Between the robot's hull and its removable bumper sits a fixed upright plate, and that is yours. Dimensions are from the robot's middle and from the ground.

On its front face stand three hitches, each 25 mm wide and 84 mm high: two at 235 mm left and right, 345 mm up, and one in the middle, 620 mm up. Behind it, two 80 mm square tubes lead back to the hull, centred at 235 mm left and right, 360 mm up.

The tracks can push with 41 kN against the bumper, 295 mm up, and a push near the bumper's end can put 49 kN on one lower hitch. A hoop level with the upper hitch takes knocks, which bring up to 10 kN on that hitch. The plate meets mud, water and rubble. We build one.

The two lower hitches stand almost in line with the tubes behind, so the main push goes straight through. What sizes the plate is the upper hitch, which bends it backward over the tubes.

I use 15 mm S355, laser-cut to an upside-down V and painted. It is 620 mm wide at the foot and narrows to a rounded top at about 714 mm. The middle below the upper hitch carries nothing between the legs, so it is cut out.

The worst section lies at the tubes' upper edge, 400 mm up. There 10 kN × 220 mm = 2.2 kNm, and the two legs are 194 mm wide each: 2 × 194 × 15² / 6 = 14,550 mm³. That makes 151 MPa, under half of yield. The feet reach past the tubes on both sides, which leaves room for welds all round. Inner and outer corners are rounded by 10 to 55 mm.

CAD program (CadQuery, mm):

```python
"""Carrier."""

import cadquery as cq

CARRIER_Y = (-905, -890)

carrier = (
    cq.Workplane("XZ", origin=(0, CARRIER_Y[1], 0))
    .polyline([(0, 745), (-310, 370), (-310, 290), (-160, 290), (0, 545), (160, 290), (310, 290), (310, 370)])
    .close()
    .extrude(CARRIER_Y[1] - CARRIER_Y[0])
)
carrier = carrier.edges("|Y").edges(">>Z[1]").fillet(30)  # shoulders
carrier = carrier.edges("|Y").edges(">>Z[-2]").fillet(25)  # inner corner
carrier = carrier.edges("|Y").edges(">Z").fillet(55)  # top
carrier = carrier.edges("|Y").edges("<Z").fillet(10)  # feet

result = carrier
```
